Close the cable room under a robot's base. The room is kept at slight air pressure in a zone 1 booth, so the joint must be tight.

Origin: the robot's first axis. The base has a round recess, 344 mm wide and 7 mm deep, round a 300 mm opening. Twelve M4 threads lie in it on a 322 mm circle, the first at 15 degrees. A gasket there is 1.2 mm thick when squeezed.

The cover carries an air outlet valve below, with a 20 mm inlet at (0, 85) and M4 screws 41 mm to each side of it. A gland for a 6 mm air tube, thread M20 x 1.5, sits at (0, 9). Inside, two cable clips need M4 screws at (±64, -77). Only the valve, the gland and the tips of the clips' screws may hang below the foot. 200 a year.

The cover is a flat disc of 340 mm, 2 mm clear of the recess all round. Its thickness has to satisfy two things. It must hold threads, and the screw heads must stay inside the recess.

With 3 mm of plate and 1.2 mm of gasket, 7 - 4.2 = 2.8 mm remain for button heads 2.2 mm high. A 4 mm plate would push them out. In 3 mm an M4 thread still has four turns, and the gland's M20 x 1.5 has two, enough for a light air tube. So valve, clips and gland screw straight into the plate, with no loose nuts to drop inside.

Twelve 4.5 mm holes spread the pressure on the gasket about every 84 mm. The valve's inlet gets 20.5 mm.

S235 is cut by laser, drilled and tapped in a jig, and zinc plated.

The part in OpenSCAD (millimetres):

```openscad
// Bottom cover.

$fn = 96;

HATCH_D = 300;
PURGE_Y = 9;
PURGE_GLAND_D = 20;
MONITOR_Y = 85;
MONITOR_W = 70;
MONITOR_INLET = 20;
TRUNK_CLIP_AT = [64, -77];
THICKNESS = 3;
TAP_D = 4;

function polar(r, angle) = [r * cos(angle), r * sin(angle)];

function bolt_circle(pcd, count, start = 0) =
    [for (k = [0 : count - 1]) polar(pcd / 2, start + 360 * k / count)];

BASE_HATCH_D = HATCH_D + 44;
HATCH_SPOTS = bolt_circle(HATCH_D + 22, 12, 15);
MONITOR_SPOTS = [for (s = [1, -1]) [s * (MONITOR_W / 2 + 6), MONITOR_Y]];
HATCH_CLIP_SPOTS = [for (s = [1, -1]) [s * TRUNK_CLIP_AT[0], TRUNK_CLIP_AT[1]]];

module holes(spots, d) {
    for (p = spots)
        translate(p) circle(d = d);
}

linear_extrude(THICKNESS)
    difference() {
        circle(r = BASE_HATCH_D / 2 - 2, $fn = 360);
        holes([[0, MONITOR_Y]], MONITOR_INLET + 0.5);
        holes(HATCH_SPOTS, 4.5);
        holes([[0, PURGE_Y]], PURGE_GLAND_D);
        holes(MONITOR_SPOTS, TAP_D);
        holes(HATCH_CLIP_SPOTS, TAP_D);
    }
```
